The electronics enclosure of a field robot has a pair of doors that must seal to IP54. Behind them we need a flat landing for the foam gasket, all the way round.

Datum: the centre of the door opening, which is 1,128 wide and 1,601 high. Tubes 40 mm wide border it at both sides and along the top, with their rear faces in one plane; the landing goes against that plane. At the bottom the enclosure's floor lies at y = -800.5, and nothing may go below it.

The gasket is 22 mm wide, with its outer edge at x = ±563 and y = ±799.5. A removable centre bar, which the door latches pull on, has lugs 60 mm wide at top and bottom; each needs 20 mm of landing to hold to. Equipment is fitted through the opening, so keep it clear. Twenty a year.

Four strips would put a joint under the gasket at every corner. One ring, laser cut from 2 mm DC01, gives it an unbroken flat face, and at 20 a year the large offcut is acceptable.

The window is 1,082 × 1,555 mm, exactly the gasket's inner edge, so the frame takes no more of the opening than the gasket does. Outside, the ring is 1,186 mm wide. It laps 29 mm onto each side tube and 26 mm onto the top one, enough to weld it from behind.

At the bottom it stops on the floor, which leaves a strip of 23 mm. That is just enough for the lug's 20 mm. But merely resting on the floor, the ring would neither seal nor hold there: water would pass under its edge, outside the gasket, and the strip, free over 1,082 mm, would bend under the latches' pull. So its whole lower edge is welded to the floor from behind with a 2 mm fillet, before the lower lug goes on, as that leaves only 3 mm beneath it. This seam joins those along the tubes, which are also unbroken: 5.6 m in all, laid in short runs that meet, so that the heat warps the gasket's face less. Water could still creep under the side tubes, so their designer is asked to carry the 2 mm fillet on along the floor, round the back and outer side of each foot. The ring has no holes, since lugs and frame are welded and every hole would need sealing.

The model, in FreeCAD:

```python
"""Nose seal frame."""

import FreeCAD as App
import Part
from FreeCAD import Vector

SKIN_T = 2
NOSE_DOOR_W, NOSE_DOOR_H = 558, 1593
DOOR_GAP = 4
GASKET_W = 22
FRAME_LAP = 30


def about(size, middle=0):
    return middle - size / 2, middle + size / 2


def rounded(x, y, z, radius):
    """A block between the given limits, with its upright edges rounded to radius."""
    block = Part.makeBox(x[1] - x[0], y[1] - y[0], z[1] - z[0], Vector(x[0], y[0], z[0]))
    upright = [e for e in block.Edges if e.BoundBox.ZLength > (z[1] - z[0]) / 2]
    return block.makeFillet(radius, upright)


def clear_height(door_h):
    return door_h + 2 * (DOOR_GAP - 1 - GASKET_W)


def door_frame(door_w, door_h, outer_y, lap, t):
    """A frame round both doors of a pair."""
    half_w = door_w + 1.5 * DOOR_GAP - 1
    plate = rounded(about(2 * (half_w + lap)), outer_y, (0, t), 3)
    window = rounded(about(2 * (half_w - GASKET_W)), about(clear_height(door_h)), (-t, 2 * t), 6)
    return plate.cut(window)


def make_nose_seal_frame():
    """Its whole outer edge is welded from behind without a break, to the tubes and to the floor."""
    return door_frame(NOSE_DOOR_W, NOSE_DOOR_H, (-NOSE_DOOR_H / 2 - DOOR_GAP, NOSE_DOOR_H / 2 + FRAME_LAP), FRAME_LAP, SKIN_T)


result = make_nose_seal_frame()
Part.show(result)
```
